A servo sits in line with the hinge of a drone's left aileron, and this piece joins the two. Measured outward along the hinge from the piece's inner end, which lies 0.7 mm from the inner wall of the wing's cut-out, the servo's horn lies at 1 to 4 mm: a hub 6.4 mm across with an arm 2.6 mm wide that reaches 12 mm aft, raised 10° from the chord. The foam aileron begins at 11 mm. There it is 29 mm in chord, stands 8 mm above and 2.2 mm below the hinge, and thins to 2.8 mm at the back. The wing's cut-out leaves 5.4 mm ahead of the hinge and ends at 20 mm. The servo slides outward into place, and a foam packer glued in behind it keeps it there. The servo stalls at 0.25 N·m and swings the aileron 22° up and 28° down. Plan for 3,000 a year.

The horn must drive without play and without a screw, which nobody could reach once the wing is built. Its socket has its exact outline and tapers by 0.5°, so the horn wedges in up to 0.09 mm tight, and the packer behind the servo keeps it home. Nylon yields enough for that and doesn't crack.

The first 11 mm is a wedge that follows the aileron's profile, about 1.15 mm outside it below and at the back, and up to 1.9 mm above at the nose. Beyond it, two cheeks of the same thickness and 8 mm long clasp the foam. At stall they press on it with 250 / (8 × 29² / 2) = 0.07 MPa, which foam bears, and glue helps.

A round hub, 8.8 mm across on the hinge line, clears the cut-out by 1 mm at every angle. The nose is bevelled 24° above and 30° below, past the travel. Pockets behind and above the horn keep the moulding from sinking where it would be thick.

The model, in CadQuery:

```python
"""Aileron coupler left."""

import math
import cadquery as cq

DRAFT = 1
AILERON_THROW = (22, 28)
COUPLER_L, COUPLER_SOLID, CHEEK_T, COUPLER_HUB = 19, 11, 1.15, 8.8
AILERON_ROOT = (29, -2.2, 8, -1.2, 1.6, 10)
HORN_HUB, HORN_REACH, HORN_W = 6.4, 12, 2.6


def prism(outline, start, end, taper):
    """The outline, drawn in (x, y), from start to end along z; it narrows by taper degrees toward end."""
    wire = cq.Wire.makePolygon([cq.Vector(x, y, 0) for x, y in outline], close=True) if isinstance(outline, list) else outline
    far = wire.offset2D(-abs(end - start) * math.tan(math.radians(taper)), "intersection")[0]
    sections = [wire.moved(cq.Location(cq.Vector(0, 0, start))), far.moved(cq.Location(cq.Vector(0, 0, end)))]
    return cq.Workplane(obj=cq.Solid.makeLoft(sections, True))


def horn_outline():
    r, w = HORN_HUB / 2, HORN_W / 2
    x = math.sqrt(r**2 - w**2)  # where the arm leaves the hub
    return (
        cq.Workplane("XY")
        .moveTo(x, -w)
        .lineTo(HORN_REACH - w, -w)
        .threePointArc((HORN_REACH, 0), (HORN_REACH - w, w))
        .lineTo(x, w)
        .threePointArc((-r, 0), (x, -w))
        .close()
        .val()
    )


def coupler_fork(root):
    """The slot between a coupler's cheeks, which takes the foam."""
    chord, low, high, tail_low, tail_high, _ = root
    along = lambda a, b, x: (x, a + (b - a) * x / chord)
    return prism([along(low, tail_low, -8), along(low, tail_low, chord + 2), along(high, tail_high, chord + 2), along(high, tail_high, -8)], COUPLER_L + 1, COUPLER_SOLID, 0.55)


def coupler(root, throw):
    """A wedge on the servo's horn, whose two cheeks clasp the root of the surface; z is the hinge."""
    chord, low, high, tail_low, tail_high, horn_angle = root
    up, down = (math.tan(math.radians(angle + 2)) for angle in throw)
    top, bottom = high + CHEEK_T, low - CHEEK_T
    wedge = [(-bottom * down - 0.5, bottom), (chord, tail_low - CHEEK_T), (chord, tail_high + CHEEK_T), (top * up - 0.5, top), (-0.5, 0)]
    hub = cq.Workplane(obj=cq.Solid.makeCone((COUPLER_HUB - 0.25) / 2, COUPLER_HUB / 2, COUPLER_SOLID))
    horn = prism(horn_outline(), -1, COUPLER_SOLID - 2, 0.5).rotate((0, 0, 0), (0, 0, 1), horn_angle)

    (x0, y0), (x1, y1), (x2, y2), (x3, y3) = wedge[:4]
    lower = lambda x: (x, y0 + (y1 - y0) * (x - x0) / (x1 - x0) + 1.4)
    upper = lambda x: (x, y3 + (y2 - y3) * (x - x3) / (x2 - x3) - 1.4)
    near, far = HORN_REACH + 1.4, chord - 2.5

    return (
        prism(wedge, COUPLER_SOLID, 0, 0.6)
        .union(prism(wedge, COUPLER_SOLID, COUPLER_L, 0.6))
        .cut(coupler_fork(root))
        .union(hub)
        .cut(horn)  # the horn wedges in it, up to 0.09 tight
        .cut(prism([lower(near), lower(far), upper(far), upper(near)], -1, COUPLER_SOLID - 2, DRAFT))  # cored out behind the horn
    )


result = coupler(AILERON_ROOT, AILERON_THROW).cut(
    prism([(3.8, 4), (10.5, 4.6), (10.5, 5.8), (4.6, 7.4)], -1, COUPLER_SOLID - 2, DRAFT)  # cored out above the horn
)
```
